- Upright between a rover's hinge and its camera head. It folds back 90 degrees for transport.
- Datum: hinge axis, along x; z up the mast.
- Sockets of 20.4 mm bore, bonded or clamped, each with M3 cross bolts. Hinge knuckle from z = 16: bolts along x at z = 24 and 39. Actuator lug: along x at z = 159. Cable clip: along y at z = 317. Camera head, z = 447 to 482: along y at z = 466.
- Folded, the mast lies in a cradle at z = 70 to 85.
- Load: the actuator can put up to 10.3 N m on the mast, about half way through the fold, if the head is caught. The head weighs about 0.4 kg.
- Outdoors, sun and dust. Every gram loads the fold actuator.
- One a year.

The sockets settle the outside at 20 mm, which leaves the wall to choose. With 1 mm the section modulus is 270 mm³, so even the caught head's 10.3 N m makes only 38 MPa. A thicker wall would add weight for nothing: at 1 mm the tube weighs 75 g.

It is stock 6063 tube, sawn to 466 mm, drilled in a jig and anodised black.

The two knuckle bolts and the lug's bolt run along the hinge axis. Their holes lie near the neutral line when the mast bends in its folding plane, so they cost little strength where the moment is greatest. The clip's and the head's bolts run across that, higher up, where the bending is less. All holes are 3.4 mm. The bolts place the fittings, and bond or clamp takes out the play.

CAD program (OpenSCAD, mm):

```openscad
// Mast tube.

$fn = 96;

MAST_WALL = 1;
CLEAR_3 = 3.4;
MAST_D = 20;
MAST_FROM = 16;  // from the hinge
MAST_TO = 482;
MAST_BOLTS = [24, 39, 159, 466];
STAY_UP = 317;
eps = 0.01;

// A round hole right through the mast, along x, at height z.
module cross_hole(d, z) {
    translate([0, 0, z])
        rotate([0, 90, 0])
            cylinder(d = d, h = MAST_D + 2 * eps, center = true);
}

difference() {
    translate([0, 0, MAST_FROM])
        cylinder(d = MAST_D, h = MAST_TO - MAST_FROM);

    translate([0, 0, MAST_FROM - eps])
        cylinder(d = MAST_D - 2 * MAST_WALL, h = MAST_TO - MAST_FROM + 2 * eps);

    for (i = [0:2])
        cross_hole(CLEAR_3, MAST_BOLTS[i]);

    for (z = [STAY_UP, MAST_BOLTS[3]])
        rotate([0, 0, 90])
            cross_hole(CLEAR_3, z);
}
```
